- Job: turns one finger's knuckle in a robot gripper, driven by a steel worm. Datum: the pivot; x runs through the middle of the toothed arc.
- Worm: module 1, one right-hand start, pitch Ø12.2, 20° pressure angle, axis 30.6 mm from the pivot
- Over the finger's travel the worm stands between -25° and +21° from x
- Knuckle: holds the sector in a slot 7.56 mm wide that ends 15 mm from the pivot
- A Ø7 bush passes through both at the pivot
- A 3 mm steel pin joins them, 8.5 mm from the pivot, at -165.8°
- Torque: 13.5 N m at full grip
- A full stroke takes 0.6 s at 75°/s; greased, often under load
- Quantity: 2,000 a year

The worm's pitch radius of 6.1 mm leaves 24.5 mm here, which is 49 teeth of module 1. The travel covers 46°, or little more than six teeth, so a full wheel would be wasted. Nine gaps span 66° and leave at least one pitch to spare at each end.

At full grip the teeth bear 13.5 / 0.0245 = 550 N while sliding on steel. I choose phosphor bronze, and hob a throat into the teeth: they wrap round the worm and touch along a line, where straight teeth would touch near a point.

The blank is cut by laser from plate and ground to 7.5 mm, which leaves 0.06 mm in the knuckle's slot. A short tail surrounds the drive pin. That pin bears 13.5 / 0.0085 = 1,590 N, or 71 MPa on the bronze. Pivot and pin holes are reamed.

The part in CadQuery (millimetres):

```python
"""Right worm sector."""

from math import acos, atan, cos, degrees, radians, sin, sqrt, tan
import cadquery as cq

KNUCKLE_PIVOT = (30.6, 65.7)
EYE_R = 5.5
BUSH = 7
STOP_PIN = 3
DRIVE_PIN_AT = 8.5
SECTOR_TAIL = 3.5
SECTOR_CROWN = 0.8
MODULE, WHEEL_TEETH, SECTOR_GAPS, SECTOR_WIDTH, SECTOR_RIM, BACKLASH, PRESSURE_ANGLE = 1, 49, 9, 7.5, 19, 0.15, 20
WHEEL_R = MODULE * WHEEL_TEETH / 2
WORM_R = KNUCKLE_PIVOT[0] - WHEEL_R


def polar(r, angle):
    return r * cos(radians(angle)), r * sin(radians(angle))


def lean(length, angle):
    return length * tan(radians(angle))


def tapered(plane, large, small, length):
    """A sketch of two circles, on the origin and along x, and the tangents between them."""
    c, s = polar(1, degrees(acos((large - small) / length)))
    return (
        plane.moveTo(large * c, -large * s)
        .lineTo(length + small * c, -small * s)
        .threePointArc((length + small, 0), (length + small * c, small * s))
        .lineTo(large * c, large * s)
        .threePointArc((-large, 0), (large * c, -large * s))
        .close()
    )


TOOTH = 360 / WHEEL_TEETH
SECTOR_AIM = {"Right": 164 + TOOTH / 4, "Left": 164 - TOOTH / 4}  # from knuckle to middle gap: half a tooth apart, as the worm's two sides are
HELIX, HOB_R = degrees(atan(MODULE / 2 / WORM_R)), WORM_R + 1.25 * MODULE


def throat(z):
    """How far the teeth rise round the worm, at z from the sector's middle."""
    return HOB_R - sqrt(HOB_R**2 - z**2)


def tooth_gap(z, rise):
    """The involute gap that lies on the x axis, turned along the helix to its place at z."""
    base, root, tip = WHEEL_R * cos(radians(PRESSURE_ANGLE)), WHEEL_R - 1.25 * MODULE + rise, WHEEL_R + 1.2 * MODULE + rise

    def flank(r):
        involute = [tan(a) - a for a in (acos(base / r), radians(PRESSURE_ANGLE))]
        return polar(r, TOOTH / 4 + degrees((BACKLASH / 2 - lean(rise, PRESSURE_ANGLE)) / WHEEL_R + involute[0] - involute[1]))

    upper = [flank(r) for r in (root, (root + tip) / 2, tip)]
    lower = [(x, -y) for x, y in upper]
    return (
        cq.Workplane("XY", origin=(0, 0, z))
        .moveTo(*lower[0])
        .threePointArc(lower[1], lower[2])
        .lineTo(*upper[2])
        .threePointArc(upper[1], upper[0])
        .close()
        .rotate((0, 0, 0), (0, 0, 1), degrees(lean(z, HELIX) / WHEEL_R))
        .val()
    )


def sector_pin(hand):
    return polar(DRIVE_PIN_AT, -SECTOR_AIM[hand])


def sector_blank(hand):
    half = (SECTOR_GAPS / 2 + 0.25) * TOOTH
    bottom = (0, 0, -SECTOR_WIDTH / 2)
    outline = (
        cq.Workplane("XY", origin=bottom)
        .polyline([(0, -EYE_R), (SECTOR_RIM - 4, -EYE_R), polar(SECTOR_RIM + 1, -half), polar(40, -half),
                   polar(40, half), polar(SECTOR_RIM + 1, half), (SECTOR_RIM - 4, EYE_R), (0, EYE_R)])
        .close()
        .extrude(SECTOR_WIDTH)
        .edges(cq.selectors.BoxSelector((SECTOR_RIM - 4.1, -EYE_R - 0.1, -1), (SECTOR_RIM - 3.9, EYE_R + 0.1, 1)))
        .fillet(3)
    )
    tail = (
        tapered(cq.Workplane("XY", origin=bottom), EYE_R, SECTOR_TAIL, DRIVE_PIN_AT)
        .extrude(SECTOR_WIDTH)
        .rotate((0, 0, 0), (0, 0, 1), -SECTOR_AIM[hand])
    )
    return (
        cq.Workplane("XY", origin=bottom)
        .circle(WHEEL_R + MODULE + SECTOR_CROWN)
        .extrude(SECTOR_WIDTH)
        .intersect(outline)
        .union(tail)
        .faces(">Z")
        .workplane(origin=(0, 0, 0))
        .hole(BUSH)
        .pushPoints([sector_pin(hand)])
        .hole(STOP_PIN)
    )


hand = "Right"

levels = [k * (SECTOR_WIDTH / 4 + 0.05) for k in range(-2, 3)]
worm = cq.Workplane(obj=cq.Solid.makeTorus(WHEEL_R + MODULE + HOB_R, HOB_R)).rotate((0, 0, 0), (0, 0, 1), 180)
gap = cq.Workplane(obj=cq.Solid.makeLoft([tooth_gap(z, throat(z)) for z in levels]))

piece = sector_blank(hand).cut(worm)
for k in range(-1, SECTOR_GAPS + 1):
    piece = piece.cut(gap.rotate((0, 0, 0), (0, 0, 1), (k - SECTOR_GAPS // 2) * TOOTH))

result = piece
```
